Design the shaft of a servo motor that runs at up to 9,000 rpm; we need 20,000 a year. Datum in mm: mounting face z=0, driven end +z.

- Driven end: 9 k6, z=0 to 20, M3 centre thread 9 deep.
- Front bearing: bore 12, z=-16 to -8, held both ways; its retaining ring needs an 11.5x1.1 groove.
- Rotor core: bore 12, z=-39.5 to -65.5, with two opposite tabs 1.9 wide reaching in to radius 5.45. A 3 thick ring of the same bore lies at each end. All are pressed on from the rear.
- Rear bearing: bore 10, z=-89 to -81.
- Encoder: 1:3 taper, 6.5 at its large end z=-99.5, 6 long, drawn in by an M3 screw reaching z=-86.5.

A belt pulls 340 N at z=10, with 68 N axially. Peak torque is 1.4 N m.

The belt bends the root of the 9 mm end hardest. A grinding undercut there leaves 8.6 mm, so 340 × 10/62.4 = 55 N/mm², which C45 carries. The shaft is turned from bar at both ends, and the bearing and coupling seats are ground between centres. The driven end has a 60° centre. The tail has none, and a 60° point would bruise the mouth of the encoder taper, so a 1:3 plug with its own centre is drawn into the finished taper by the M3 thread for grinding.

Diameters step down from a 14 mm collar toward each end. The collar stops the front bearing on one side and the rotor stack on the other. From the rear, core and rings slide over the 10 mm tail and an 11.8 mm relief before they reach their seat.

That seat is knurled up to 12.04 mm, which grips the 12 mm bores. Two opposite keyways, 2 mm wide with their floor at radius 5.3, place the tabs and keep the shaft in balance.

The tail has the female taper with an M3 thread behind it, tapped 15 mm deep from the end face, so the encoder screw can't bottom.

The model, in FreeCAD:

```python
"""Shaft."""

import math
import FreeCAD as App
import Part
from FreeCAD import Vector

EDGE = 0.5  # broken edges, and the lead-in of seats
UNDERCUT_W, UNDERCUT = 1.1, 0.2  # at the shoulders of seats, where the tool or the grinding wheel runs out
SHEET = 0.5
SHEETS = 50
STACK = SHEET * SHEETS
STACK_FRONT = -40
STACK_MIDDLE = STACK_FRONT - STACK / 2
PACK_SHEETS = SHEETS // 2 + 1  # the rotor core is two packs, each a sheet longer than the magnets round it, so these fit between the core's end rings however thick the strip runs
PACK = SHEET * PACK_SHEETS
CORE_FRONT, CORE_REAR = STACK_MIDDLE + PACK, STACK_MIDDLE - PACK
KEYWAY_W = 2
KEYWAY_R = 5.3
BALANCE_T = 3
SHAFT_D, SHAFT_L, CENTRE_THREAD_L = 9, 20, 9  # shaft end 9 k6 x 20 with an M3 centre thread
COLLAR_D, SEAT_D, KNURL_FIT, BEARING_FIT = 14, 12, 0.04, 0.004
COLLAR_Z = CORE_FRONT + BALANCE_T
KNURL_Z = CORE_REAR - BALANCE_T
TAIL_Z, TAPER_D, TAPER_L, TAPER = -99.5, 6.5, 6, 1 / 3  # encoder taper 1:3
FRONT_BEARING, REAR_BEARING = (12, 28, 8, 17.1), (10, 26, 8, 15.1)  # 6001 and 6000: bore, outside, width, inner ring
FRONT_Z, REAR_Z = -16, -89  # rear face of each
SHAFT_RING = (11.5, 1, 1.1)


def slope(angle):
    return math.tan(math.radians(angle))


def turned(points):
    """The solid that an outline of (r, z) sweeps about Z."""
    outline = [Vector(r, 0, z) for r, z in points]
    face = Part.Face(Part.makePolygon(outline + outline[:1]))
    return face.revolve(Vector(0, 0, 0), Vector(0, 0, 1), 360)


def blind_hole(d, depth, core, core_depth):
    """A drilled hole from z = 0 down, with its point; d to depth is the thread."""
    return turned([(0, 0), (d / 2, 0), (d / 2, -depth), (core / 2, -depth),
                   (core / 2, -core_depth), (0, -core_depth - core / 2 * slope(20))])


CENTRE_TAP, TAIL_TAP = (3, CENTRE_THREAD_L + 1.5, 2.5, 12), (3, 15, 2.5, 16.5)
JOURNAL_D, TAIL_D = FRONT_BEARING[0] + BEARING_FIT, REAR_BEARING[0] + BEARING_FIT
SHAFT_GROOVE_Z = FRONT_Z + FRONT_BEARING[2] + SHAFT_RING[1]  # the groove's outer flank
SHOULDER_Z = REAR_Z + REAR_BEARING[2]
SHAFT_FRONT = [(SHAFT_D / 2 - EDGE, SHAFT_L), (SHAFT_D / 2, SHAFT_L - EDGE), (SHAFT_D / 2, 0), (JOURNAL_D / 2 - EDGE, 0), (JOURNAL_D / 2, -EDGE),
               (JOURNAL_D / 2, FRONT_Z), (COLLAR_D / 2, FRONT_Z), (COLLAR_D / 2, COLLAR_Z)]
SHAFT_REAR = [(TAIL_D / 2 - EDGE, TAIL_Z), (TAIL_D / 2, TAIL_Z + EDGE), (TAIL_D / 2, SHOULDER_Z), (SEAT_D / 2 - 0.1, SHOULDER_Z), (SEAT_D / 2 - 0.1, KNURL_Z - 1),
              ((SEAT_D + KNURL_FIT) / 2, KNURL_Z - 0.5), ((SEAT_D + KNURL_FIT) / 2, COLLAR_Z)]
TAPER_SEAT = [(TAPER_D / 2, TAIL_Z), ((TAPER_D - (TAPER_L + 0.6) * TAPER) / 2, TAIL_Z + TAPER_L + 0.6)]
KEYWAY_Z = (SHOULDER_Z - KEYWAY_W, CORE_FRONT)  # open toward the rear
SHAFT_GROOVES = [(SHAFT_D - 2 * UNDERCUT, 0, UNDERCUT_W), (SHAFT_RING[0], SHAFT_GROOVE_Z - SHAFT_RING[2], SHAFT_RING[2]),
                 (FRONT_BEARING[0] - 2 * UNDERCUT, FRONT_Z, UNDERCUT_W), (REAR_BEARING[0] - 2 * UNDERCUT, SHOULDER_Z - UNDERCUT_W, UNDERCUT_W)]  # d, from z, width


def make_ring(bore, outside, height):
    return Part.makeCylinder(outside / 2, height).cut(Part.makeCylinder(bore / 2, height))


def make_keyway(side):
    x, y = side * KEYWAY_R, KEYWAY_W / 2
    rear, front = KEYWAY_Z
    a, b, c, d = Vector(x, -y, front), Vector(x, -y, rear), Vector(x, y, rear), Vector(x, y, front)
    outline = Part.Wire([
        Part.LineSegment(a, b).toShape(),
        Part.LineSegment(b, c).toShape(),
        Part.LineSegment(c, d).toShape(),
        Part.Arc(d, Vector(x, 0, front + y), a).toShape(),
    ])
    return Part.Face(outline).extrude(Vector(side * SEAT_D / 2, 0, 0))


shaft = turned([(0, SHAFT_L), *SHAFT_FRONT, *reversed(SHAFT_REAR), (0, TAIL_Z)])
for d, z, width in SHAFT_GROOVES:
    shaft = shaft.cut(make_ring(d, 2 * COLLAR_D, width).translated(Vector(0, 0, z)))
shaft = shaft.cut(turned([(0, TAIL_Z), *TAPER_SEAT, (0, TAPER_SEAT[1][1])]))

tail_hole = blind_hole(*TAIL_TAP)
tail_hole.rotate(Vector(0, 0, 0), Vector(1, 0, 0), 180)
tail_hole.translate(Vector(0, 0, TAIL_Z))
shaft = shaft.cut(tail_hole)

shaft = shaft.cut(blind_hole(*CENTRE_TAP).translated(Vector(0, 0, SHAFT_L)))
countersink = 0.9 / slope(30)
shaft = shaft.cut(Part.makeCone(1.2, 2.1, countersink, Vector(0, 0, SHAFT_L - countersink)))

for side in (-1, 1):
    shaft = shaft.cut(make_keyway(side))

result = shaft.removeSplitter()
Part.show(result)
```
